Two M3 screws hold a carbon propeller on its motor, and their heads need something between them and the laminate. The propeller's hub is 22 mm across, with screw holes 6 mm either side of its axis. The 4 mm motor shaft stands 1.5 mm out of the hub's top face. Heads are 5.5 mm across. At full speed, 6,600 rpm, the propeller pulls up against this piece with 26 N. It comes off whenever propellers are changed in the field. The yearly need is 60.

Bare screw heads would press on two small rings of laminate. One shared disc spreads that load over most of the hub and is a single loose piece to handle in the field.

It is laser-cut from 2 mm 6061-T6, then tumbled, because it is flat and has only three holes.

The disc is 20 mm across. The heads reach 8.75 mm from the axis, so they sit fully on it, and it stays within the 22 mm hub. The screw holes are 3.4 mm. A 4.4 mm hole in the middle clears the shaft, whose end stays 0.5 mm below the top face. About 2 mm of metal is left between the holes. The disc is symmetrical, so it can go on either way up and adds no imbalance by its shape.

The part in CadQuery (millimetres):

```python
"""Cap washer."""

import cadquery as cq

M3_CLEAR = 3.4
PLATE_T = 2
PROP_SCREWS = 12
PROP_WASHER_D = 20


def holes(sketch, points, diameter):
    """Cuts round holes in the sketch."""
    return sketch.push(points).circle(diameter / 2, mode="s").reset()


PROP_HOLES = [(s * PROP_SCREWS / 2, 0) for s in (1, -1)]

profile = cq.Sketch().circle(PROP_WASHER_D / 2)
profile = holes(profile, PROP_HOLES, M3_CLEAR)
profile = holes(profile, [(0, 0)], 2 * 2.2)

piece = cq.Workplane("XY").placeSketch(profile).extrude(PLATE_T)

result = piece
```
